This part joins a granite crossbeam to the saddle that carries its left end along a guide beam.

Datum: middle of the crossbeam's top edge at that end; y to the rear, z up.

- Crossbeam end: 350 x 520, M16 inserts at y 0 and ±125, z -55 and -460; 25 mm dowel bushes at (±110, -330).
- Saddle: edge 1,096 long, z -160 to -110, on the outer face. Four 30 mm gussets stand on it at y ±70 and ±320, 130 high.
- Load: 17 kN down, borne by lifting pads centred 340 outside the outer face; up to 5.8 kN along y from the drive along the guide beam.
- Two guide pads on M20x1.5 studs at (±440, -278), 2 kN each.
- Drive screw's bearing, 62 x 28, at (70, 105), clamped by a cap with M6 on an 80 circle; thrust to 1.7 kN.
- Motor bracket: M8 at y 218 and 274, z -3 and 213.
- Cables pass at (385, 95), within 45 to each side; a 4 mm sensor lead passes at (-105, 14) and another at (125, 30).
- Cable trough's bracket, on the inner face: M8 at y 370 and 490, z 10.
- Sheet collar round the crossbeam's end: its floor is screwed under the plate's foot, at z -545, with M5 at y ±140, in the middle of the thickness.
- Cover inside: y ±548; top at z 288 behind y -48, and 36 before it.
- 12 a year.

Everything at this end hangs on one plate, and the bearing sets its thickness. At 40 mm, the 62 mm seat goes 27.7 deep, so the ring stands 0.3 proud for the cap to nip, and 12 mm remain behind it as a shoulder with a 54 mm bore. The same 40 mm gives the guide studs two diameters of thread.

The 17 kN from the crossbeam and the drive's 5.8 kN along y make 18 kN on two 25 mm dowels, at 18 MPa in shear. Six M16 screws clamp, and hold the joint shut against 6.5 kN m, as the pads lift 380 mm beyond it: that pulls on the lower three with 14 kN, under 5 kN each. Toward the saddle there are six more M16 and two 10 mm dowels, and two M12 into each gusset. Their heads are sunk into the inner face.

The outline, 1,094 x 827, is stepped at the top to stay under the cover: high behind for bearing and motor, low in front. Cables pass through a rounded opening of 100 x 50. I mill it from 6061-T6 plate, and ream the saddle's dowel holes through both pieces together.

CAD program (FreeCAD, mm):

```python
"""Left end plate."""

import math
import FreeCAD as App
import Part
from FreeCAD import Vector

RIGHT = Vector(1, 0, 0)
LEFT = Vector(-1, 0, 0)
UP = Vector(0, 0, 1)
SIDES = (-1, 1)
SKIN = 2
CROSS_RISE = 210
THICK = 40  # every plate that holds a screw bearing
SADDLE_L, SADDLE_T, SADDLE_GAP = 1096, 50, 50  # centred on the crossbeam, so that front and rear pads bear alike
SADDLE_TOP = SADDLE_GAP + SADDLE_T
X_PAD_Y = 440
X_SIDE_PAD_Z = -68
GUSSET_YS = (70, 320)
SKIRT_Z = -124
END_FOOT, END_STEP, END_TOP, END_RISER = -545, 38, 290, -50
END_FRONT = -SADDLE_L / 2 - SKIN
END_REAR = SADDLE_L / 2 + SKIN
COLLAR_HALF = 210
Y_SCREW_Y = 70
BOX_T = 25
BOX_GAP = 40
BOX_TOP = BOX_GAP + BOX_T
CAP_T = 8
CAP_NIP = 0.3
BELT_CENTRES = 175.8
STOOL_T = 6
LUG_H = 40
Y_TROUGH_Y = 430
Y_TROUGH_Z = 60
TOW_T = 8


def bore(d, x0, x1, places):
    """Cylinders along x from x0 to x1, at places (y, z)."""
    return [Part.makeCylinder(d / 2, x1 - x0, Vector(x0, y, z), RIGHT) for y, z in places]


def lead_in(d, y, z, size=0.8):
    """The chamfer at the mouth of a bore."""
    return Part.makeCone(d / 2 - size, d / 2 + 3 * size, 4 * size, Vector(-THICK + 2 * size, y, z), LEFT)


def outline(corners):
    """A face through rounded corners (y, z, radius)."""
    points = [Vector(0, y, z) for y, z, radius in corners]
    arcs = []
    for i, (y, z, radius) in enumerate(corners):
        p = points[i]
        a = (points[i - 1] - p).normalize()
        b = (points[(i + 1) % len(points)] - p).normalize()
        half = a.getAngle(b) / 2
        reach = radius / math.tan(half)
        middle = (a + b).normalize() * (radius / math.sin(half) - radius)
        arcs.append((p + a * reach, p + middle, p + b * reach))
    edges = []
    for i, arc in enumerate(arcs):
        edges.append(Part.LineSegment(arcs[i - 1][2], arc[0]).toShape())
        edges.append(Part.Arc(*arc).toShape())
    return Part.Face(Part.Wire(edges))


def prism(corners, start, end):
    """An outline extruded along x."""
    face = outline(corners)
    face.translate(Vector(start, 0, 0))
    return face.extrude(Vector(end - start, 0, 0))


def oblong(u0, u1, v0, v1, radius):
    return [(u, v, radius) for u, v in ((u0, v0), (u1, v0), (u1, v1), (u0, v1))]


PITCH = {3: 0.5, 4: 0.7, 5: 0.8, 6: 1, 8: 1.25, 10: 1.5, 12: 1.75, 16: 2}
CLEARANCE = {3: 3.4, 4: 4.5, 5: 5.5, 6: 6.6, 8: 9, 10: 11, 12: 13.5, 16: 17.5}
HEAD = {3: 5.5, 4: 7, 5: 8.5, 6: 10, 8: 13, 10: 16, 12: 18, 16: 24}


def through(d, places):
    return bore(d, -THICK - 1, 1, places)


def sunk_holes(d, grip, places):
    """Screw holes with their heads sunk into the inner face; grip is the thickness that they clamp."""
    return through(CLEARANCE[d], places) + bore(HEAD[d] + 2, grip - THICK, 1, places)


def tapped_depth(d, length, grip):
    return length + math.ceil(4 * PITCH[d]) - grip


STUD_D = 20
BEARING_D, BEARING_W, BEARING_LIP, BEARING_PCD = 62, 28, 54, 80
Y_SENSOR_Y = 125
DRIVE_Z = BOX_TOP + LUG_H
SADDLE_Z = SADDLE_GAP + SADDLE_T / 2 - CROSS_RISE
CROSSBEAM_SCREWS = [(y, z) for y in (-125, 0, 125) for z in (-460, -55)]
CROSSBEAM_DOWELS = [(y * 110, -330) for y in SIDES]  # each bears up to 9 kN
SADDLE_SCREWS = [(s * y, SADDLE_Z) for s in SIDES for y in (130, 260, 480)]
SADDLE_DOWELS = [(y * 390, SADDLE_Z) for y in SIDES]
GUSSET_BACK_SCREWS = [(s * y, SADDLE_TOP + z - CROSS_RISE) for s in SIDES for y in GUSSET_YS for z in (55, 100)]
TROUGH_WALL_SCREWS = [(Y_TROUGH_Y + y * 60, Y_TROUGH_Z - 50) for y in SIDES]
STOOL_SCREWS = [(Y_SCREW_Y + BELT_CENTRES + y * 28, DRIVE_Z + z * 108) for y in SIDES for z in SIDES]
STUDS = [(y * X_PAD_Y, X_SIDE_PAD_Z - CROSS_RISE) for y in SIDES]

END_PORT_Y, END_PORT_Z = Y_TROUGH_Y - 45, Y_TROUGH_Z + 35
STOP_LEAD_HOLE, SENSOR_LEAD_HOLE = (-105, 14), (Y_SENSOR_Y, 30)

ease = 8
front, rear, skirt = END_FRONT + 3, END_REAR - 3, SKIRT_Z - CROSS_RISE
plate = prism([(front, END_FOOT, 6), (COLLAR_HALF - 3, END_FOOT, 6), (COLLAR_HALF - 3, skirt, 30), (rear, skirt, 6), (rear, END_TOP - ease, 6),
               (END_RISER + ease, END_TOP - ease, 6), (END_RISER + ease, END_STEP - ease, 12), (front, END_STEP - ease, 6)], -THICK, 0)

# Bearing seat
drive = [(Y_SCREW_Y, DRIVE_Z)]
cuts = bore(BEARING_D, -THICK - 1, -THICK + BEARING_W - CAP_NIP, drive)  # H7
cuts += through(BEARING_LIP, drive)
cuts.append(lead_in(BEARING_D, Y_SCREW_Y, DRIVE_Z))
r = BEARING_PCD / math.sqrt(8)
cuts += bore(6, -THICK - 0.5, -THICK + tapped_depth(6, 20, CAP_T + CAP_NIP),
             [(Y_SCREW_Y + y * r, DRIVE_Z + z * r) for y in SIDES for z in SIDES])

cuts.append(prism(oblong(END_PORT_Y - 50, END_PORT_Y + 50, END_PORT_Z - 25, END_PORT_Z + 25, 14), -THICK - 1, 1))  # cables to the trough
cuts += through(11, [STOP_LEAD_HOLE, SENSOR_LEAD_HOLE])
cuts += through(CLEARANCE[16], CROSSBEAM_SCREWS)
cuts += through(25, CROSSBEAM_DOWELS)
cuts += through(10, SADDLE_DOWELS)
cuts += sunk_holes(16, 23, SADDLE_SCREWS)
cuts += sunk_holes(12, 27, GUSSET_BACK_SCREWS)
cuts += bore(8, -tapped_depth(8, 20, TOW_T), 0.5, TROUGH_WALL_SCREWS)

# Collar screws, up into the foot
cuts += [Part.makeCylinder(5 / 2, tapped_depth(5, 12, SKIN) + 0.5, Vector(-THICK / 2, y * 140, END_FOOT - 0.5), UP) for y in SIDES]

cuts += bore(8, -THICK - 0.5, -THICK + tapped_depth(8, 20, STOOL_T), STOOL_SCREWS)
cuts += through(STUD_D, STUDS)

for tool in cuts:
    plate = plate.cut(tool)

result = plate
Part.show(result)
```
